A 3 g lithium pouch cell stands on edge in a spinning toy, and something must keep it from jumping when the toy is dropped from 1.4 m. That is this piece.

With the cell's top as zero, the circuit board's underside is 3.1 mm above. Flat components on it take up a few tenths of that. The cell's top is 6 mm wide and 20 mm long, but its edges are rounded 0.8 mm, so the flat area is about 4.4 × 18.4 mm. The piece is fitted to the cell before the board goes on, and must stay there by itself. It must never press hard on one spot of the pouch. Cells and board heights vary slightly. 500,000 a year, at almost no cost.

Anything rigid would either rattle or dent the pouch, since the gap varies. Self-adhesive foam takes up the variation and stays on the cell until the board arrives.

It is 4 mm thick when free. The bare board squeezes it to 3.1 mm, by 0.9 / 4 = 22%, and the flat components squeeze it further, to about a third. It therefore always pushes, yet remains soft enough for a drop.

The pad is 4 mm wide, just inside the cell's 4.4 mm flat, so it doesn't hang over the rounded edges. Its 14 mm length spreads the push along most of the cell. A plain rectangle with 1 mm corners is die cut from strip, the cheapest way to make it, and the round corners are less likely to peel.

The model, in build123d:

```python
"""Cell pad."""

from build123d import *

pad_w, pad_l, pad_t, pad_corner = 4, 14, 4, 1  # foam, drawn free; the board and its flat parts squeeze it by about a third along its whole length

with BuildPart() as pad:
    with BuildSketch():
        RectangleRounded(pad_w, pad_l, pad_corner)
    extrude(amount=pad_t)

result = pad.part
```
